Each corner of our container carrier has a hollow post that ends near the road, and the workshop lifts the vehicle there. Please design what closes the post's lower end and takes the jack.

The post is a square tube, 200 x 200 mm with 8 mm walls and outer corners of R16. Datum is its axis. A skirt plate lies flat against the post's outer side, 100 mm from the axis, and runs down past the end of the tube. In front and behind there is free room.

The vehicle is lifted empty, with a jack under both posts of one end: 51 kN each, on a jack head 100 mm across. Rain and condensation get into the post. 320 a year.

A flat plate does this: 20 mm of S355, laser cut, with its edges broken by hand because people reach under it.

Taken as a simple beam between two walls 184 mm apart, the plate sees 25.5 kN x (92 - 25) mm = 1.7 kN m. Over a width of 180 mm, beside the hole in its middle, that is 142 MPa, well below yield. The other two walls help.

Across the vehicle the plate is 200 mm wide, flush with the tube, so that the skirt lies flat against both. Along the vehicle it is 220 mm, which leaves a ledge of 10 mm in front and behind for a fillet weld. A 20 mm hole in the middle drains the post. The corners have R6.

The part in build123d (millimetres):

```python
"""Post foot. Jacking point, with a drain."""

from build123d import *

POST = 200
POST_FOOT_T = 20
LEAD_HOLE = 20
EDGE_BREAK, FINGER_HOLE = 0.3, 30  # all cut and sawn edges are dressed by hand with a flap disc before blasting; it is drawn where long ones lie open
CUT = Mode.SUBTRACT


def holes(points, d):
    """Round holes in the open sketch."""
    with Locations(*points):
        Circle(d / 2, mode=CUT)


def break_edges(plate, size, free=lambda edge: True):
    """Chamfers the free cut edges on both skins of the open part, a flat or folded plate. Holes too small for a finger are left; at size 0 it stays as cut."""
    def runs_on(face, other):
        return any(edge in other.edges() and face.normal_at(edge @ 0.5).dot(other.normal_at(edge @ 0.5)) > 0.999 for edge in face.edges())

    if size:
        skins = list(plate.faces().sort_by(SortBy.AREA)[-2:])
        for face in skins:
            skins += [other for other in plate.faces() if other not in skins and runs_on(face, other)]
        rims = [edge for face in skins for edge in face.edges()]
        chamfer([edge for edge in rims if rims.count(edge) == 1 and not (edge.is_closed and 2 * edge.radius < FINGER_HOLE) and free(edge)], size)


edge = EDGE_BREAK

with BuildPart() as foot:
    with BuildSketch():
        RectangleRounded(POST, POST + 20, 6)
        holes([(0, 0)], LEAD_HOLE)
    extrude(amount=POST_FOOT_T)
    break_edges(foot.part, edge)

result = foot.part
```
